We need 60,000 a year of the motor-side half of a small gearbox that turns a robot cleaner's side brush at 140 rpm, with 0.3 N·m when hair jams it. From the brush axis (x, y) and the motor's face (z 0), in mm, it holds a 32 mm motor at (6.5, −12.9) with a 6.4 boss and two M2.5 holes 17 apart, two 2 x 16 gear pins at (18.0, −3.3) and (12.9, 10.8) starting at z 0.1, and the output gear's nylon journal from z 1.9 to 8.8, which tapers from 3.14 mm at the gear to 3 mm at its tip. Three gears up to 25.1 across turn on those axes; the cover meets it at z 10.5, with screw holes at (−4.6, 17.6) and (22.6, −18.5), and both halves are clamped to chassis bosses at (39.9, 0), (18.5, 29.0) and (−10.7, −22.5).

The output gear turns slowly and its journal is nylon, so I mould the case in acetal and let the journal run in a plain 3.3 mm bore. That saves a bush. The bore stands in a post up to z 8.5, which surrounds the journal over most of its length. The journal tapers and the bore doesn't, so the play grows from 0.16 mm at the post's mouth to 0.3 mm at the tip, and the journal bears near one end, not all along.

One circle encloses all three gears. Centred at (9.6, 0) with an inner radius of 24.7 mm, it leaves about 1 mm beside the widest-lying gear. Floor and wall are 1.6 mm.

The pins drop into 2.03 mm holes and are kept in by the cover. The motor's face covers most of the first hole and stops its pin. The second lies beyond the motor, so a small boss outside closes it. Raised rings round the pins carry the gears at their heights. In a jam the last mesh pushes with 0.3 / 0.012 = 25 N; even if this half took it all on 5 mm of pin, that is 2.5 MPa.

Two posts take the cover's screws, and three 2 mm ears lie at the rim under the chassis screws.

The part in build123d (millimetres):

```python
"""Left brush case."""

from collections import namedtuple
from functools import cache
from math import acos, atan2, cos, degrees, dist, radians, sin, tan
from build123d import *

def polar(r, angle, about=(0, 0)):
    return about[0] + r * cos(radians(angle)), about[1] + r * sin(radians(angle))


def bearing_to(a, b):
    return degrees(atan2(b[1] - a[1], b[0] - a[0]))


SIDES = LEFT, RIGHT = 1, -1
THIN = 1.6
DRAFT, RIB_DRAFT = 1.0, 0.6
Screw = namedtuple("Screw", "d head_d head_h pilot clearance boss")
ST29 = Screw(2.9, 5.5, 2.4, 2.3, 3.3, 6.2)
ST22 = Screw(2.2, 4.2, 1.8, 1.7, 2.6, 5.0)
M25 = Screw(2.5, 5.0, 2.1, 2.5, 2.9, 0)
PLAY = 0.2
PINION_TEETH = 12
WHEEL_TEETH = 48
FINE = 0.5
COARSE = 0.8
FINE_CENTRES = FINE * (PINION_TEETH + WHEEL_TEETH) / 2
STAGE_A, STAGE_B, STAGE_C = (2, 5), (5.4, 8), (8.8, 13.3)
END_PLAY = 0.3
CASE_RIM = 10.5
GEAR_PIN = 2
PIN_FIT = 0.03
Motor = namedtuple("Motor", "d length boss shaft reach screws")
MOTOR_500 = Motor(32, 19.5, 6.4, 2, 5, 17)
SIDE_GEAR_TEETH = 30
SIDE_SECOND = polar(COARSE * (PINION_TEETH + SIDE_GEAR_TEETH) / 2, 40)
SIDE_FIRST = polar(FINE_CENTRES, -70, SIDE_SECOND)
SIDE_MOTOR, SIDE_MOTOR_ANGLE = polar(FINE_CENTRES, -140, SIDE_FIRST), -50
SIDE_CENTRE = (9.6, 0)
SIDE_R = 26.3
EAR_T = 2
SIDE_EARS = [polar(30.3, angle, SIDE_CENTRE) for angle in (0, 73, -132)]
SIDE_COVER_SCREWS = [polar(22.6, angle, SIDE_CENTRE) for angle in (129, -55)]
Via = namedtuple("Via", "x y")  # a point that an arc passes between its two neighbours
Knee = namedtuple("Knee", "x y")  # a corner that a parabola blends from one neighbour to the other
CUT = Mode.SUBTRACT


def outline(*points, r=0):
    """A closed outline of lines and arcs, its corners rounded by r."""
    with BuildSketch() as sketch:
        with BuildLine():
            for k, point in enumerate(points):
                ahead = points[(k + 1) % len(points)]
                if isinstance(point, Via):
                    ThreePointArc(points[k - 1], tuple(point), ahead)
                elif isinstance(point, Knee):
                    Bezier(points[k - 1], tuple(point), ahead)
                elif not isinstance(ahead, (Via, Knee)):
                    Line(point, ahead)
        make_face()
        if r:
            fillet(sketch.vertices(), r)
    return sketch.sketch


def discs(d, *points):
    with BuildSketch() as sketch:
        with Locations(*points or [(0, 0)]):
            Circle(d / 2)
    return sketch.sketch


def link(a, ra, b, rb):
    """Two circles and the tangents between them."""
    way, lean = bearing_to(a, b), degrees(acos((ra - rb) / dist(a, b)))
    return outline(polar(ra, way + lean, a), polar(rb, way + lean, b), Via(*polar(rb, way, b)),
                   polar(rb, way - lean, b), polar(ra, way - lean, a), Via(*polar(ra, way + 180, a)))


def prism(sketch, z0, z1, draft=DRAFT, mode=Mode.ADD, on=Plane.XY):
    """Extrudes the sketch from z0 to z1, narrowing on the way by the draft."""
    way = (0, 0, 1 if z1 > z0 else -1)
    solids = extrude(Pos(0, 0, z0) * sketch, abs(z1 - z0), dir=way, mode=Mode.PRIVATE).solids()
    if draft:
        solids = [s.draft([f for f in s.faces() if abs(f.normal_at().Z) < 1e-6], Plane((0, 0, z0), z_dir=way), draft) for s in solids]
    add([on.location * s for s in solids], mode=mode)


def turned(*profile, half_angle=0, mode=Mode.ADD, on=Plane.XY):
    """Revolves (radius, height) points about z: all round, or by half_angle each side of -y."""
    section = Rot(0, 0, -90 - half_angle) * Plane.XZ.location * outline(*profile)
    add(on.location * revolve(section, Axis.Z, 2 * half_angle or 360, mode=Mode.PRIVATE), mode=mode)


def posts(points, d, z0, z1, draft=RIB_DRAFT, mode=Mode.ADD):
    """Round posts that rise, or hang, from z0 and are d across at their ends z1."""
    prism(discs(d + 2 * lean(z0, z1, draft), *points), z0, z1, draft, mode)


def holes(points, d, z0, z1, draft=0):
    """Cored holes, d across at their mouths z0."""
    prism(discs(d, *points), z0, z1, draft, CUT)


def pilots(points, screw, z0, z1):
    """Pilot holes for thread-forming screws, with a lead-in at the mouth z0."""
    r, lead = screw.pilot / 2 + 0.04, z0 + (0.4 if z1 > z0 else -0.4)
    with Locations(*points):
        turned((0, z0), (r + 0.25, z0), (r, lead), (r - lean(lead, z1, RIB_DRAFT), z1), (0, z1), mode=CUT)


def lean(z0, z1, draft=DRAFT):
    return abs(z1 - z0) * tan(radians(draft))


ORIGIN = [(0, 0)]


def motor_screws(motor, at, angle):
    return [polar(end * motor.screws / 2, angle, at) for end in SIDES]


def motor_seat(motor, at, angle):
    holes([at], motor.boss + 0.2, 0, THIN + 1)
    holes(motor_screws(motor, at, angle), M25.clearance, 0, THIN + 1)


def case_pin_seats(first, second, blind):
    """Thrust bosses for the two gear pins, which lie captive between case and cover; the motor's face stops the pin in a hole that isn't blind."""
    posts([first], 5, THIN, STAGE_A[0] - 0.1)
    posts([second], 4.4, THIN, STAGE_B[0] - 0.2)
    posts(blind, 4.2, 0, -1.1)
    holes([first, second], GEAR_PIN + PIN_FIT, CASE_RIM, 0)


def side_ears():
    return Sketch() + [link(ear, 3.5, polar(SIDE_R - 2, bearing_to(SIDE_CENTRE, ear), SIDE_CENTRE), 5) for ear in SIDE_EARS]


@cache
def make_left_brush_case():
    with BuildPart() as case:
        prism(discs(2 * SIDE_R, SIDE_CENTRE), CASE_RIM, 0)
        prism(side_ears(), CASE_RIM, CASE_RIM - EAR_T, 0)
        holes([SIDE_CENTRE], 2 * (SIDE_R - THIN), CASE_RIM, THIN, DRAFT)
        posts(ORIGIN, 6.2, THIN, STAGE_C[0] - END_PLAY)
        posts(SIDE_COVER_SCREWS, ST22.boss, THIN, CASE_RIM)
        pilots(SIDE_COVER_SCREWS, ST22, CASE_RIM, THIN)
        holes(ORIGIN, 3.1 + PLAY, CASE_RIM, THIN)
        case_pin_seats(SIDE_FIRST, SIDE_SECOND, blind=[SIDE_SECOND])
        motor_seat(MOTOR_500, SIDE_MOTOR, SIDE_MOTOR_ANGLE)
        holes(SIDE_EARS, ST29.clearance, 0, CASE_RIM)
    return case.part


result = make_left_brush_case()
```
